The fixed half of a hatch hinge on an outdoor drone. The lid swings 110° about a 3 mm pin, and cords, not the hinge, hold it open.

Take the pin's axis as datum; "inboard" means towards the hatch.
- The pin lies 2.8 mm above the flat metal land that the part is screwed to. The land runs from 8 to 22.9 mm inboard.
- Two M3 screws, 14 mm apart, sit 19.5 mm inboard.
- The lid's two ears leave 24.6 mm between them along the pin.
- A soft seal crosses the part's top from 10 to 16 mm inboard and needs an even surface there.

The shut lid's seal pulls the pin upwards with about 24 N. Rain runs over it. 150 are needed a year.

Rain, a moving pin and a sustained upward pull point to stainless steel: 304 sheet, laser-cut and with one end curled, so there is no separate knuckle to weld.

At 1.2 mm thick with a curl of 1.6 mm inside radius, the pin's centre comes out at 2.8 mm. The curl goes round 270°, which holds the pin against the pull. Its 3.2 mm bore lets the pin turn. The leaf is 24 mm wide, leaving 0.3 mm to each ear, and 22.5 mm long, so it ends on the land.

The worst section is at the screw holes. There 24 N × 19.5 mm bends a net width of 17.2 mm, with a section modulus of 4.1 mm³, to about 115 MPa; annealed 304 yields at just over 200. The screws lie inboard of the seal, so rain can't reach their holes over the leaf while the lid is shut, and the strip under the seal stays plain. Rain could still creep in between leaf and land, so the leaf is bedded in sealant.

The part in CadQuery (millimetres):

```python
"""Hinge leaf. Lies along x, with inboard towards -x and the land at z = 0, and curls up round the hinge pin at x = 0, z = 2.8.
HINGE_Y and the second figures in LEAF_HOLES are distances from the hatch's centre."""

import cadquery as cq

M3_CLEAR = 3.4
LEAF_T, LEAF_W, LEAF_L, CURL_R, CURL_ANGLE = 1.2, 24, 22.5, 1.6, 270
HINGE_Y = 156
LEAF_HOLES = [(x, 136.5) for x in (-7, 7)]

leaf = (
    cq.Workplane("XY")
    .moveTo(-LEAF_L / 2, 0)
    .rect(LEAF_L, LEAF_W)
    .pushPoints([(y - HINGE_Y, x) for x, y in LEAF_HOLES])
    .circle(M3_CLEAR / 2)
    .extrude(LEAF_T)
)
curl = (
    cq.Workplane("YZ")
    .moveTo(0, LEAF_T / 2)
    .rect(LEAF_W, LEAF_T)
    .revolve(CURL_ANGLE, (0, LEAF_T + CURL_R), (-1, LEAF_T + CURL_R))
)

result = leaf.union(curl)
```
